A servo motor has to be carried on the shoulder axis of a robot, closing a 364 mm bore in the frame against gear oil. Taking the frame's machined face as zero and outward as positive, the seat is 437 mm across with 24 M8 threads on a 200 mm radius, the first at 7.5°. The motor's square flange, 186 mm wide, must lie at +22 mm so that its pinion meets the reducer; it has a 150 mm spigot 9 mm long and four M12 screws on a 115 mm radius at 45°. The motor weighs 25 kg, hangs level and reacts 66 N m at peak. Inward there are 80 mm free around the pinion. Yearly need: 800.

The load is small; what counts is holding the motor true and keeping oil in. A dished disc in ductile iron, sand cast and then cut from both sides, does this without machining a thick plate.

A spigot 0.18 mm under the 364 mm bore centres it, and an O-ring groove of 375 mm inner diameter lies between spigot and screws. The rim is 11 mm thick under the M8 heads. In the middle the seat rises to 22 mm, with a 150 mm bore 10 mm deep for the motor's spigot.

Behind the four M12 threads the casting is 5 mm thicker, 27 mm in all. The drilled holes end about 23 mm deep, so they stay blind toward the oil.

CAD program (CadQuery, mm):

```python
"""Motor flange."""

import math
import cadquery as cq

STOCK = 3  # on the machined faces of castings
LEAD_IN = 1  # on bores and spigots
PLAY = 0.06  # of spigots in their bores, for each 150 of diameter
CORD, GROOVE_DEPTH, GROOVE_WIDTH = 3, 2.4, 4  # O-rings are squeezed by a fifth
PITCH = 1.75  # M12
CORE_HOLE = 10.2  # M12
CLEARANCE = 9  # M8


def revolved(profile):
    """A profile of (radius, height), revolved."""
    return cq.Workplane("XZ").polyline(profile).close().revolve(360, (0, 0, 0), (0, 1, 0))


def ring(outer, inner, level, height):
    return cq.Workplane("XY", origin=(0, 0, level)).circle(outer / 2).circle(inner / 2).extrude(height)


MOTOR_BOLT_R, MOTOR_SCREW, MOTOR_SPIGOT = 115, 12, 150
FLANGE_BOLT_R, FLANGE_BORE = 200, 364
MOTOR_2_RISE, MOTOR_FLANGE_RIM = 22, 11


def motor_flange_casting():
    top, rim = MOTOR_2_RISE + STOCK, MOTOR_FLANGE_RIM + STOCK
    corners = [
        (40, 0), (100, 0), (104, -5), (126, -5), (140, 5), (168, 3),
        (170, -8), (184.5, -8), (185, -STOCK), (217, -STOCK), (216, rim), (189, rim),
        (186, 9), (176, 9), (173, 17), (142, 19), (139, top), (41, top),
    ]
    rounded = {
        3: [(100, 0), (104, -5), (126, -5), (168, 3)],
        4: [(140, 5), (173, 17), (142, 19)],
        2: [(176, 9)],
    }
    profile = cq.Sketch().polygon(corners + corners[:1])
    for radius, spots in rounded.items():
        profile = (
            profile.reset()
            .vertices()
            .filter(lambda v: any(math.dist((v.X, v.Y), spot) < 0.01 for spot in spots))
            .fillet(radius)
        )
    return cq.Workplane("XZ").placeSketch(profile.reset()).revolve(360, (0, 0, 0), (0, 1, 0))


flare = LEAD_IN + 1

# spigot and the flange face around it
r = (FLANGE_BORE - PLAY * math.ceil(FLANGE_BORE / 150)) / 2
spigot = revolved([(r, 0), (225, 0), (225, -9), (r - flare, -9), (r, -9 + flare)])

FLANGE_GROOVE = ring(375 + 2 * GROOVE_WIDTH, 375, GROOVE_DEPTH, -CORD)
rim_face = ring(450, 372, MOTOR_FLANGE_RIM, STOCK + 1)
motor_face = cq.Workplane("XY", origin=(0, 0, MOTOR_2_RISE)).circle(296 / 2).extrude(STOCK + 1)

# bore for the motor's spigot
r, floor, mouth = MOTOR_SPIGOT / 2, MOTOR_2_RISE - 10, MOTOR_2_RISE + 1
bore = revolved([(0, floor), (r, floor), (r, mouth - flare), (r + flare, mouth), (0, mouth)])

MOTOR_FLANGE_SCREWS = (
    cq.Workplane("XY", origin=(0, 0, -1))
    .polarArray(FLANGE_BOLT_R, 7.5, 360, 24)
    .circle(CLEARANCE / 2)
    .extrude(MOTOR_FLANGE_RIM + 1 + STOCK)
)

# tapped holes for the motor's screws
depth = 15
drilled = depth + 3 * PITCH
tap = revolved([
    (0, STOCK),
    (MOTOR_SCREW / 2, STOCK),
    (MOTOR_SCREW / 2, -depth),
    (CORE_HOLE / 2, -depth),
    (CORE_HOLE / 2, -drilled),
    (0, -drilled - 0.3 * CORE_HOLE),
]).val()
motor_bolts = (
    cq.Workplane("XY", origin=(0, 0, MOTOR_2_RISE))
    .polarArray(MOTOR_BOLT_R, 45, 360, 4)
    .eachpoint(lambda loc: tap.moved(loc), True)
)

result = (
    motor_flange_casting()
    .cut(spigot)
    .cut(FLANGE_GROOVE)
    .cut(rim_face)
    .cut(motor_face)
    .cut(bore)
    .cut(MOTOR_FLANGE_SCREWS)
    .cut(motor_bolts)
)
```
